This rail is the bottom edge of one long side of a welded cargo basket, 950 mm long, which is bolted down through the robot's lid. From the middle of its length, M8 bolts pass down through it at -365, -30 and +365 mm, and at each one a 12.7 mm steel sleeve comes up from below and ends 18.5 mm above the rail's underside, to take the bolt's clamping force; end rails 20 mm square butt against its inner face at ±465 mm, posts 20 mm square stand on it there, and a thin side panel is welded to its outer face. Shifting cargo can push it sideways with 750 N anywhere between two bolts. It lives outdoors in rain and mud, and 600 are made a year.

The longest gap between bolts is 395 mm. A push of 750 N at its middle bends the rail by 750 x 395 / 4 = 74 N m.

Square tube of S235, 20 x 20 x 1.5 mm, has about 595 mm³ of section modulus, which gives 124 MPa against a yield of 235. It also matches the 20 mm posts and end rails, so its joints with them are square-cut butt welds.

Bolted straight through, such a thin tube would crush. So each bolt position has two different holes: 13 mm in the lower wall, which lets the sleeve in, and 9 mm in the upper wall, which the sleeve cannot pass. The upper wall's inner face lies 18.5 mm up, exactly on the sleeve's end, and the bolt clamps wall on sleeve.

The tube is sawn to 950 mm and drilled. Its ends stay open, so water drains. Paint follows once the basket is welded.

CAD program (build123d, mm):

```python
"""Lower side rail."""

from functools import cache
from build123d import *

STAND = (Align.CENTER, Align.CENTER, Align.MIN)
HANG = (Align.CENTER, Align.CENTER, Align.MAX)
TUBE, TUBE_T, TUBE_R = 20, 1.5, 2.5
BASKET_Y = 475
SIDE_BOLTS = (-365, -30, 365)
FOOT_D, BOLT_HOLE = 13, 9


def square_tube(length, bolts=(), width=TUBE):
    """Along x about its middle, z up; at each bolt a sleeve enters from below, and the bolt from above."""
    with BuildPart() as tube:
        with BuildSketch(Plane.YZ):
            RectangleRounded(width, TUBE, TUBE_R)
            RectangleRounded(width - 2 * TUBE_T, TUBE - 2 * TUBE_T, TUBE_R - TUBE_T, mode=Mode.SUBTRACT)
        extrude(amount=length / 2, both=True)
        for x in bolts:
            with Locations((x, 0)):
                Cylinder(BOLT_HOLE / 2, TUBE, align=STAND, mode=Mode.SUBTRACT)
                Cylinder(FOOT_D / 2, TUBE, align=HANG, mode=Mode.SUBTRACT)
    return tube.part


@cache
def make_lower_side_rail():
    return square_tube(2 * BASKET_Y, SIDE_BOLTS)


result = make_lower_side_rail()
```
